Rod ends on a robot arm swing on fixed pins, each on a needle bearing. A washer is needed between the bearing and the lock nut. Distances are from the bearing's outer end face.

- The pin's 35 mm seat stops 0.5 mm before that face. Beyond it lie a 27.7 mm relief, then an M30 x 1.5 thread from 2.5 mm on.
- Bearing inner ring: 35 mm bore, about 43 mm outside. The nut must clamp it.
- Bearing outer ring: from 47 to 55 mm diameter, its face 0.2 mm back. It turns with the rod and must not walk off the pin; expect a few hundred newtons sideways.
- The rod end's bore is 55 mm, closed by a cap.
- The nut is 45 mm across and 7 mm wide; the thread ends at 11.5 mm.

It sits in grease. 3,000 a year.

The washer has two jobs, and they set its diameters. It passes the nut's force to the inner ring, and because the pin's seat ends 0.5 mm short, it presses on the ring and not on the pin. It also has to stop the outer ring, which begins at 47 mm, while the nut is only 45 mm across. At 50 mm the washer overlaps that ring and still has 2.5 mm of room to the 55 mm bore.

The hole is 30.4 mm, so it slips over the M30 thread.

At 3 mm thick it leaves the full 7 mm of the nut on the thread. The load is light and the speed slow, so mild steel is enough. I cut it from sheet by laser, tumble it to take the burr off, and zinc plate it.

CAD program (build123d, mm):

```python
"""Support washer."""

import math
from collections import namedtuple
from build123d import *

DRAFT = 1.5
STOCK = 3  # left on a casting wherever it is machined
LEAD = 1  # lead-in chamfer of seats and shafts
Z = Vector(0, 0, 1)
Spot = namedtuple("Spot", "name at up d hole high", defaults=(0, STOCK))  # a faced ring, from the open hole out to d
Spigot = namedtuple("Spigot", "name at up d deep rim")  # a round boss, cleared out to the diameter rim
Flat = namedtuple("Flat", "name start end up wide high")  # a straight cut with round ends
Groove = namedtuple("Groove", "name at up d wide deep")  # for an O-ring, in a face
Back = namedtuple("Back", "name at up d hole")  # a ring faced from behind, through its hole; here "up" points to the spindle
Holes = namedtuple("Holes", "name points up d deep tap thread pitch sink ream", defaults=(0, 0, 0, 0, False))


def polar(r, angle, z=0):
    return Vector(r * math.cos(math.radians(angle)), r * math.sin(math.radians(angle)), z)


def on(at, up=Z, x=None):
    return Location(Plane(at, x_dir=x, z_dir=up))


def belt(circles, inset=0):
    """The outline drawn anticlockwise round circles (x, y, r); a negative r is an inside corner."""
    rounds = [(Vector(x, y), r - inset) for x, y, r in circles]
    normals = []
    for (a, ra), (b, rb) in zip(rounds, rounds[1:] + rounds[:1]):
        normals.append(math.degrees(math.atan2(b.Y - a.Y, b.X - a.X) - math.acos((ra - rb) / (b - a).length)))
    edges = []
    for k, (centre, r) in enumerate(rounds):
        first, last = normals[k - 1], normals[k]
        sweep = (last - first) % 360 - 360 * (r < 0)
        if r:
            edges.append(Edge.make_three_point_arc(*(centre + polar(r, first + sweep * f) for f in (0, 0.5, 1))))
        onward, r_onward = rounds[(k + 1) % len(rounds)]
        edges.append(Edge.make_line(centre + polar(r, last), onward + polar(r_onward, last)))
    return Face(Wire(edges))


def slab(circles, z0, z1, edge=0, back=0, inset=0, draft=DRAFT):
    """A belt's outline, or one circle, drawn from z0 to z1 with draft; edge and back round its far and near rims."""
    with BuildPart() as part:
        with BuildSketch(Plane.XY.offset(z0)):
            if len(circles) == 1:
                with Locations(circles[0][:2]):
                    Circle(circles[0][2] - inset)
            else:
                add(belt(circles, inset))
        extrude(amount=abs(z1 - z0), taper=draft)
        if edge:
            fillet(part.faces().sort_by(Axis.Z)[-1].edges(), edge)
        if back:
            fillet(part.faces().sort_by(Axis.Z)[0].edges(), back)
        if z1 < z0:
            mirror(about=Plane.XY.offset(z0), mode=Mode.REPLACE)
    return part.part


def spun(points, rounded=0):
    """The outline (r, z) turned about z."""
    with BuildPart() as part:
        with BuildSketch(Plane.XZ) as outline:
            with BuildLine():
                Polyline(*points, close=True)
            make_face()
            if rounded:
                fillet([v for v in outline.vertices() if v.X > 0], rounded)
        revolve(axis=Axis.Z)
    return part.part


def tube(bore, d, z0, z1):
    return spun([(bore / 2, z0), (d / 2, z0), (d / 2, z1), (bore / 2, z1)])


def removed(cut):
    """The metal that one feature takes away."""
    if isinstance(cut, Holes):
        r, mouth = cut.d / 2, (cut.tap or cut.d) / 2
        top = [(cut.sink / 2, 1), (cut.sink / 2, 0), (mouth, mouth - cut.sink / 2)] if cut.sink else [(mouth, 1)]
        thread = [(mouth, -cut.thread), (r, -cut.thread)] if cut.tap else []
        hole = spun([(0, 1), *top, *thread, (r, -cut.deep), (0, -cut.deep - 0.6 * r)])
        return [on(point, cut.up) * hole for point in cut.points]
    if isinstance(cut, Flat):
        run = Vector(cut.end) - Vector(cut.start)
        return [on(cut.start, cut.up, run) * slab([(0, 0, cut.wide / 2), (run.length, 0, cut.wide / 2)], 0, cut.high + 1, draft=0)]
    r = cut.d / 2
    if isinstance(cut, Spot):
        shape = tube(0, cut.d, 0, cut.high + 1)
    elif isinstance(cut, Back):
        shape = tube(0, cut.d, -STOCK - 1, 0)
    elif isinstance(cut, Groove):
        shape = tube(cut.d - cut.wide, cut.d + cut.wide, -cut.deep, 1)
    elif isinstance(cut, Spigot):
        shape = spun([(r - LEAD, 0), (r, -LEAD), (r, -cut.deep), (cut.rim / 2, -cut.deep), (cut.rim / 2, 0)])
    else:
        shape = spun([(0, 0), *([(r + cut.lead, 0)] if cut.lead else []), (r, -cut.lead), (r, -cut.deep), (0, -cut.deep)])
    return [on(cut.at, cut.up) * shape]


def machine(cuts):
    """Takes the features out of the part that is being built; those that lie apart go together."""
    rounds = []
    for shapes in map(removed, cuts):
        rooms = [shape.bounding_box(optimal=False).add(1) for shape in shapes]
        turn = max((k + 1 for k, taken in enumerate(rounds) if any(a.overlaps(b) for a in rooms for _, b in taken)), default=0)
        rounds += [[]] * (turn == len(rounds))
        rounds[turn] += zip(shapes, rooms)
    for taken in rounds:
        add([shape for shape, _ in taken], mode=Mode.SUBTRACT, clean=False)


SUPPORT = 3
MIDDLE = [Vector(0, 0)]
size = (50,)
thick = SUPPORT
corner = 0
holes = [(30.4, MIDDLE)]
cuts = ()

with BuildPart() as piece:
    with BuildSketch():
        if len(size) == 1:
            Circle(size[0] / 2)
        elif corner:
            RectangleRounded(*size, corner)
        else:
            Rectangle(*size)
        for d, points in holes:
            with Locations(*points):
                RectangleRounded(*d, mode=Mode.SUBTRACT) if isinstance(d, tuple) else Circle(d / 2, mode=Mode.SUBTRACT)
    extrude(amount=thick)
    machine(cuts)

result = piece.part
```
